Design the hub of a driven wheel for an indoor towing vehicle; 600 a year. It turns at 94 rpm on a fixed axle, under 375 N radially and 225 N sideways, with up to 24 Nm from a chain.

Datum: the wheel's inner face, outward positive.
- Two 6204 bearings (20 x 47 x 14), side by side from 6 to 34 mm. The load stands still while the hub turns.
- A fixed collar, 26 mm in diameter, reaches the bearings from inboard.
- Sprocket: bore 34, 5.3 mm thick, outer face at -11.35, four M5 screws on a 44 mm circle.
- A guard sheet at -3 to -5 mm has an opening 60 mm across.
- A polyurethane tread, 134 mm inside and 40 wide, is moulded on. It must not creep, even if its bond fails.

Bearing seat, sprocket pilot and rim must run true to each other, so I turn the hub from C45 in two chuckings and leave only holes and threads for the mill.

The load travels round the outer rings, which would creep in a loose seat. The bore is therefore 46.98 mm, a press fit. The rings rest on a shoulder with a 41 mm bore, and a circlip groove at 34 mm holds them on the outside.

Inboard, a 56 mm boss passes the guard with 2 mm to spare. It ends at the sprocket's face in a 34 mm pilot, 0.3 mm shorter than the sprocket is thick. A 29 mm bore clears the collar by 1.5 mm.

Two grooves, 4 mm wide and 1.5 mm deep, hold the tread sideways. Six 8 mm sockets hold it round the rim. Six 24 mm holes lighten the web; the sockets lie between them, where the rim is backed by solid steel. The rim is kept free of the black oxide, then blasted and primed.

The part in FreeCAD (millimetres):

```python
"""Hub."""

import math
import FreeCAD as App
import Part
from FreeCAD import Vector

PITCH = {3: 0.5, 4: 0.7, 5: 0.8, 6: 1, 8: 1.25, 10: 1.5}  # ISO metric coarse


def circle(radius, count, start=0):
    return [(radius * math.cos(a), radius * math.sin(a)) for a in (math.radians(start + k * 360 / count) for k in range(count))]


WHEEL_D, WHEEL_W, WHEEL_X, TREAD = 150, 40, 118, 8  # WHEEL_X: its inner face
RIM_D = WHEEL_D - 2 * TREAD
BEARING = (20, 47, 14)  # 6204-2RS C3
BEARING_X = 124
CHAIN_X, TOOTH_W = 104, 5.3
SPROCKET_BORE, SPROCKET_SCREWS = 34, circle(22, 4, 45)
HUB_HOLES, HUB_HOLE_D = circle(47, 6), 24
RIM_GROOVE, RIM_GROOVES, RIM_SOCKET, RIM_SOCKETS = (RIM_D - 3, 4), (6, 30), (8, 3), range(30, 360, 60)  # they key the tread sideways and round the rim
HUB_SEAT, HUB_END = CHAIN_X + TOOTH_W / 2 - WHEEL_X, CHAIN_X - TOOTH_W / 2 + 0.3 - WHEEL_X
HUB_BEARING, HUB_BORE = BEARING_X - WHEEL_X, BEARING[1] - 0.02  # N7, since the outer rings turn under the load
CLIP_Z, CLIP_GROOVE = HUB_BEARING + 2 * BEARING[2], (49.5, 1.85)  # DIN 472, 47
UP, DOWN = Vector(0, 0, 1), Vector(0, 0, -1)


def half_section(outside, inside):
    """The face to revolve about z, from rising lists of (diameter, z)."""
    points = [Vector(d / 2, 0, z) for d, z in [*outside, *reversed(inside)]]
    return Part.Face(Part.makePolygon(points + points[:1]))


def drill(z, direction, points, diameter, depth):
    return [Part.makeCylinder(diameter / 2, depth, Vector(x, y, z), direction) for x, y in points]


def tap(z, direction, points, size, depth):
    """Blind threads, drilled three pitches deeper."""
    return (drill(z, direction, points, size, depth)
            + drill(z, direction, points, tap_drill(size), depth + 3 * PITCH[size]))


def tap_drill(size):
    return round(size - PITCH[size], 1)


HUB_BOSS, HUB_WAY = 56, 29
HUB_OUTSIDE = [(SPROCKET_BORE - 1, HUB_END), (SPROCKET_BORE, HUB_END + 0.5), (SPROCKET_BORE, HUB_SEAT), (HUB_BOSS - 1, HUB_SEAT), (HUB_BOSS, HUB_SEAT + 0.5),
               (HUB_BOSS, 0), (RIM_D, 0), (RIM_D, WHEEL_W)]
HUB_INSIDE = [(HUB_WAY, HUB_END), (HUB_WAY, HUB_BEARING - 1), (41, HUB_BEARING - 1), (41, HUB_BEARING), (HUB_BORE, HUB_BEARING), (HUB_BORE, WHEEL_W - 1), (HUB_BORE + 2, WHEEL_W)]


def rim_keys():
    """Two grooves and a row of sockets in the rim, which the tread fills."""
    keys = []
    floor, width = RIM_GROOVE
    for z in RIM_GROOVES:
        ring = half_section([(RIM_D, z), (RIM_D, z + width)], [(floor, z), (floor, z + width)])
        keys.append(ring.revolve(Vector(0, 0, 0), UP, 360))
    radius, depth = RIM_SOCKET[0] / 2, RIM_SOCKET[1]
    point = 0.3 * RIM_SOCKET[0]
    bottom = RIM_D / 2 - depth
    socket = Part.makeCylinder(radius, depth + 1, Vector(bottom, 0, WHEEL_W / 2), Vector(1, 0, 0))
    tip = Part.makeCone(0, radius, point, Vector(bottom - point, 0, WHEEL_W / 2), Vector(1, 0, 0))  # the drill's point
    socket = socket.fuse(tip)
    for angle in RIM_SOCKETS:
        keys.append(socket.rotated(Vector(0, 0, 0), UP, angle))
    return keys


hub = half_section(HUB_OUTSIDE, HUB_INSIDE).revolve(Vector(0, 0, 0), UP, 360)
hub = hub.cut(rim_keys())
hub = hub.cut(drill(CLIP_Z + CLIP_GROOVE[1], DOWN, [(0, 0)], *CLIP_GROOVE))
hub = hub.cut(drill(WHEEL_W, DOWN, HUB_HOLES, HUB_HOLE_D, WHEEL_W))
hub = hub.cut(tap(HUB_SEAT, UP, SPROCKET_SCREWS, 5, 9))

result = hub.removeSplitter()
Part.show(result)
```
